We need the lid that closes the encoder's room at the back of a servo motor. It comes off whenever the encoder is changed, and must keep out washdown jets (IP66).

It sits on a cast rim, 68.5 mm square outside and 62.1 inside, with four M3 threads, 7 deep, on a 59 mm square. The threads stand in corner posts, level with the rim, which fill whatever lies more than 25.25 mm from both centre lines, with a 3.25 mm round. A rubber gasket, 2 mm thick, lies on the rim. It seals at 1.6 mm and must not be crushed further. On the sides it covers the outer 3.1 mm; at the corners it passes inside the screws and leaves free whatever lies more than 27 mm from both centre lines, with a 2.5 mm round about the screw. The encoder, 36.5 across, ends level with the rim. Nothing may stand proud of the lid's back, where cables sweep past. Quantity: 10,000 a year.

The gasket must be squeezed by 0.4 mm however hard the screws are tightened. So the cover has a 1.6 mm stop at each corner, which lands on the rim round the screw. At the plate the stops begin 27.2 mm from the centre lines, 0.2 clear of the gasket.

A 2 mm deep round lip reaches into the rim and centres the cover on the middles of its four sides, with 0.25 mm of play on each. The plate is 3.4 mm thick, and its underside clears the encoder by 1.6.

Stops, lip and plate in one piece suit die casting in A380 at this volume. The outside has 2 degrees of draft and a 0.8 mm round at the back. The stops have 2 degrees too, since straight sides would drag in the die; this makes them 0.06 mm a side narrower at the rim than at the plate. The holes are drilled 3.4 and countersunk to 6.8, so that flat-headed M3 screws lie flush. An M3 x 10 passes 5 mm of cover and leaves 5 in the thread.

CAD program (CadQuery, mm):

```python
"""Rear cover. z runs toward its back from the motor's mounting face; the rim it sits on is at z = 160.5."""

from math import radians, tan
import cadquery as cq

FLANGE = 70
CORNER_R = 6
LENGTH = 165.5
BODY, HOUSING_END = 69.6, 117
EDGE = 0.5
OUTER_DRAFT = 0.7
BOSS_DRAFT = 2
SHIELD_END, SHIELD_WALL = 160.5, 3.2
COVER_PITCH = 59
GASKET_GAP = 1.6
STOP_R = 2.3
LIP_H = 2
REAR_SIZE = BODY - 2 * (SHIELD_END - HOUSING_END) * tan(radians(OUTER_DRAFT))
MOUTH = REAR_SIZE - 2 * SHIELD_WALL


def lean(height, angle):
    return height * tan(radians(angle))


def corner_radius(size):
    return CORNER_R - (FLANGE - size) / 2


def rounded_square(size):
    """A rounded square; its corners are centred 29 mm from both centre lines."""
    return cq.Sketch().rect(size, size).vertices().fillet(corner_radius(size)).reset()


def cover_casting():
    """The rear cover as it leaves the die, parted at its sealing face."""
    face, lip = SHIELD_END + GASKET_GAP, MOUTH / 2 - 0.2
    height = LENGTH - face
    back = rounded_square(REAR_SIZE - 2 * lean(height, BOSS_DRAFT))
    casting = (
        cq.Workplane("XY", origin=(0, 0, face))
        .placeSketch(rounded_square(REAR_SIZE), back.moved(cq.Location((0, 0, height))))
        .loft()
        .faces(">Z")
        .edges()
        .fillet(0.8)
    )

    # A lip centres it in the rim, and its corners bear on the rim, which limits the gasket's squeeze
    lip_section = (
        cq.Sketch()
        .polygon([
            (lip + 1, face + 1),
            (lip + 1, face),
            (lip, face),
            (lip - 0.1, SHIELD_END - LIP_H + EDGE),
            (lip - 0.6, SHIELD_END - LIP_H),
            (lip - 1.8, SHIELD_END - LIP_H),
            (lip - 2.1, face),
            (lip - 4, face),
            (lip - 4, face + 1),
            (lip + 1, face + 1),
        ])
        .vertices(cq.selectors.NearestToPointSelector((lip, face, 0)))
        .fillet(0.5)
        .reset()
        .vertices(cq.selectors.NearestToPointSelector((lip - 2.1, face, 0)))
        .fillet(1)
        .reset()
    )
    casting = casting.union(
        cq.Workplane("XZ").placeSketch(lip_section).revolve(360, (0, 0, 0), (0, 1, 0))
    )

    inner, outer = COVER_PITCH / 2 - STOP_R, REAR_SIZE / 2
    middle = (inner + outer) / 2
    stop_section = (
        cq.Sketch()
        .push([(middle, middle)])
        .rect(outer - inner, outer - inner)
        .reset()
        .vertices("<X and <Y")
        .fillet(STOP_R)
        .reset()
        .vertices(">X and >Y")
        .fillet(corner_radius(REAR_SIZE))
        .reset()
    )
    stop = (
        cq.Workplane("XY", origin=(0, 0, face))
        .placeSketch(stop_section)
        .extrude(-GASKET_GAP, taper=BOSS_DRAFT)  # narrower toward the rim, to leave the die
    )
    for k in range(4):
        casting = casting.union(stop.rotate((0, 0, 0), (0, 0, 1), 90 * k))
    return casting


cover = (
    cover_casting()
    .faces(">Z")
    .workplane(origin=(0, 0, LENGTH))
    .rarray(COVER_PITCH, COVER_PITCH, 2, 2)
    .cskHole(3.4, 6.8, 90)
)

result = cover
```
